- Carries 1 kg of burning charcoal in a V-shaped grill; lifted out to reach the ash below. 30,000 a year.
- Datum: the table and the grill's centre.
- Two walls lean out 32° from upright, inner faces 84 mm from the centre plane at 163 mm height.
- End plates stand 212 mm from the centre and can each give way 0.7 mm outward. Each has a ledge 100 mm wide, its top at 162.5 mm, reaching 10 mm in.
- The cooking surface is at 286 mm; the bottom of the coal bed should lie 90 to 140 mm below it.
- Air comes from below, and ash must fall through.
- Coals should be kept off the end plates.
- It may run 400 K hotter than the walls around it.

The V can carry the plate by itself: a pan as wide as the V at 163 mm settles on both slopes. That puts its floor 122 mm below the cooking surface and 0.5 mm above the ledges, which catch it if one end is pressed down.

Heat settles the length. At 422 mm it grows 17e-6 x 400 x 422 = 2.9 mm. There are 2 mm free between the end plates, and 1.4 mm more as they give way.

The floor has 28 slots of 76 x 7.5 mm at a pitch of 13 mm. The webs between them are 5.5 mm, wide enough to punch all slots in one stroke. Slanted sides and closed ends stiffen the sheet against warping. The ends are 27 mm high and hold the coals off the end plates; a full load has to be heaped toward the middle. Each end has a grip to lift it by.

It is 0.8 mm 304, blanked and folded on a brake.

CAD program (CadQuery, mm):

```python
"""Charcoal plate, its length along y.

z = 0 is the underside of its floor, 163 mm over the table.
"""

from math import cos, degrees, radians, sin, tan
import cadquery as cq

LEAN = 32
T, TIGHT_R = 0.8, 0.8  # sheet, inside bend radius
VENT_W = 7.5
HINGE_H = 44  # hinge axis over the table
INNER = 8.2  # half the room between the folded walls
BED_H, BED_L, BED_SIDE, BED_END = 163, 422, 12, 27
BED_SLOT_L, BED_PITCH, BED_SLOTS = 76, 13, 28
PAN_GRIP_W, PAN_GRIP_L, PAN_SEAM = 60, 10, 0.3
SIN, COS = sin(radians(LEAN)), cos(radians(LEAN))


def slope(height, z):
    """The wall's y at which its plane z reaches a height over the table."""
    return (height - HINGE_H + z * SIN) / COS


def half_width(height, z=INNER):
    """How far the wall's plane z is from the centre plane at a height."""
    return slope(height, z) * SIN + z * COS


def setback(angle):
    """From the corner of a bend's middle line to the start of its radius."""
    return (TIGHT_R + T / 2) * tan(radians(abs(angle) / 2))


def section(plane, line):
    """Bent sheet seen edge-on, from the three corners of its middle line."""
    a, b, c = (cq.Vector(*corner) for corner in line)
    u, v = (b - a).normalized(), (c - b).normalized()
    back = setback(degrees(u.getAngle(v)))
    start, end = b - u * back, b + v * back  # of the bend
    half = cq.Vector(0, 0, T / 2)
    m, n = half.cross(u), half.cross(v)
    p = [
        q.toTuple()[:2]
        for q in (a + m, start + m, end + n, c + n, c - n, end - n, start - m, a - m)
    ]
    return (
        cq.Workplane(plane)
        .moveTo(*p[0])
        .lineTo(*p[1])
        .tangentArcPoint(p[2], relative=False)
        .lineTo(*p[3])
        .lineTo(*p[4])
        .lineTo(*p[5])
        .tangentArcPoint(p[6], relative=False)
        .lineTo(*p[7])
        .close()
    )


# The lines of floor and side, of an end's root and of its grip
x, y, knee = half_width(BED_H + T / 2, INNER - T / 2), (BED_L - T) / 2, T + TIGHT_R + PAN_SEAM
floor, inside = BED_L / 2 - knee, y - T / 2
side_line = [(0, T / 2), (x, T / 2), (x + BED_SIDE * SIN, T / 2 + BED_SIDE * COS)]
end_line = [(floor, T / 2), (y, T / 2), (y, knee)]
grip_line = [(y, BED_END), (y, BED_END + knee), (y - PAN_GRIP_L, BED_END + knee)]

# A floor along y with slanted sides, which run on almost to the ends
bend = setback(90 - LEAN) + PAN_SEAM
(x1, z1), (x2, z2) = (x + bend * SIN, T / 2 + bend * COS), side_line[2]
dx, dz = COS * T / 2, SIN * T / 2
side = (
    cq.Workplane("XZ")
    .polyline([(x1 + dx, z1 - dz), (x2 + dx, z2 - dz), (x2 - dx, z2 + dz), (x1 - dx, z1 + dz)])
    .close()
    .extrude(PAN_SEAM - inside)
)
root = section("YZ", end_line).extrude(x - bend)
body = section("XZ", side_line).extrude(-floor).union(side).union(root).mirror("YZ", union=True)

# The ends close the sides, stand on both walls and carry the grips
low, high = half_width(BED_H + knee), half_width(BED_H + BED_END)
end = (
    cq.Workplane("XZ", origin=(0, inside, 0))
    .polyline([(low, knee), (high, BED_END), (-high, BED_END), (-low, knee)])
    .close()
    .extrude(-T)
    .edges("|Y").edges(">Z").fillet(2)
    .edges("|Y").edges("<Z").fillet(0.5)
)
grip = (
    section("YZ", grip_line)
    .extrude(PAN_GRIP_W / 2, both=True)
    .faces("<Y").edges("|Z").fillet(3)
)
body = body.union(end).union(grip).mirror("XZ", union=True)

slots = (
    cq.Workplane("XY")
    .rarray(1, BED_PITCH, 1, BED_SLOTS)
    .slot2D(BED_SLOT_L, VENT_W)
    .extrude(T)
)
plate = body.cut(slots)

result = plate
```
